- This part cools the power module of a motor drive. Design it for 80 W, with the face under the module below 85 °C.
- Datum: centre of the module on that face, x across, y up.
- Module: 48 × 56.7, flat underneath, held by M4 screws at x = ±26.5, y = 0.
- Earth bracket: bears on the same face, metal to metal, with an M4 screw at x = 19.875, y = −40.
- A plastic partition, 2.5 thick, lies on the face around both. It carries the part, and can be drilled for screws outside the module's window of 65 × 59.
- Room behind the face: x from −38 to 40, y from −70 to 63, 56 deep.
- A fan draws some 20 m³/h of dusty air upward through this room. The air enters at 40 °C and warms by 13 K.
- 30,000 a year.

Air that leaves at 53 °C keeps 32 K in hand below the 85 °C limit. At an assumed 25 W/m²K, 80 W then needs 80 / (25 × 32) = 0.10 m² of fin. Twelve fins, 48 deep and 120 long, give 12 × 2 × 0.048 × 0.120 = 0.138 m². They run 23 K above the air, so I expect 76 °C, to be tested.

The fins stand upright along the air flow and keep one section throughout. That suits an extrusion in 6063, sawn to length. The seat is then milled flat for the module and the earth bracket.

Fin pitch is 6.625, an eighth of the module's 53 mm screw spacing. The bracket's screw and four M3 holding screws sit on the same grid. Every hole therefore comes out between two fins, in a gap 4.6 wide, and the drill meets only the rounding at the roots. The 7 mm base spreads the heat and gives each screw 7 mm of thread.

The part in build123d (millimetres):

```python
"""Heat sink."""

from build123d import *

DRAFT = 0.5
MODULE_AT = (19, -6)
MODULE_PITCH = 53
MODULE_SCREWS = [(MODULE_AT[0] + side * MODULE_PITCH / 2, MODULE_AT[1]) for side in (-1, 1)]
SINK_L, SINK_BASE, FIN_H, FIN_ROOT, FIN_TIP, FINS = 120, 7, 48, 2, 1.3, 12
FIN_PITCH = MODULE_PITCH / 8  # every tapped hole comes out between two fins
SINK_W = (FINS - 1) * FIN_PITCH + FIN_ROOT
SINK_SCREWS = [(MODULE_AT[0] + i * FIN_PITCH, MODULE_AT[1] + y) for i in (-5, 5) for y in (-52, 52)]
EARTH_X = MODULE_AT[0] + 2.5 * FIN_PITCH
EARTH_FOOT = (EARTH_X + FIN_PITCH / 2, -46)


def pad(sketch, z0, z1, mode=Mode.ADD, draft=DRAFT, plane=Plane.XY):
    """Extrudes a sketch from z0 to z1 over a plane, narrowing by the draft."""
    start = Plane(plane.offset(z0).origin, z_dir=plane.z_dir * (z1 - z0))
    prisms = extrude(plane.offset(z0) * sketch, abs(z1 - z0), dir=start.z_dir, mode=Mode.PRIVATE).solids()
    add([p.draft(p.faces() - p.faces().filter_by(plane), start, draft) if draft else p for p in prisms], mode=mode)


def sink_section():
    """Extruded section, with the seat of the module on y = 0 and tapered fins below it."""
    with BuildSketch() as sketch:
        Rectangle(SINK_W, SINK_BASE, align=(Align.CENTER, Align.MAX))
        with Locations((0, -SINK_BASE)), GridLocations(FIN_PITCH, 0, FINS, 1):
            Polygon((-FIN_ROOT / 2, 0), (-FIN_TIP / 2, -FIN_H), (FIN_TIP / 2, -FIN_H), (FIN_ROOT / 2, 0), align=None)
        fillet(sketch.vertices().group_by(Axis.Y)[1].sort_by(Axis.X)[1:-1], 1.5)
        fillet(sketch.vertices().group_by(Axis.Y)[0], 0.5)
    return sketch.sketch


SINK_HOLES = {size: [(x - MODULE_AT[0], y - MODULE_AT[1]) for x, y in places]
              for size, places in {3: SINK_SCREWS, 4: MODULE_SCREWS + [EARTH_FOOT]}.items()}

with BuildPart() as part:
    pad(sink_section(), -SINK_L / 2, SINK_L / 2, draft=0, plane=Plane.XZ)
    for size, places in SINK_HOLES.items():
        with Locations(*places):
            Hole(size / 2, SINK_BASE + 3)

result = part.part
```
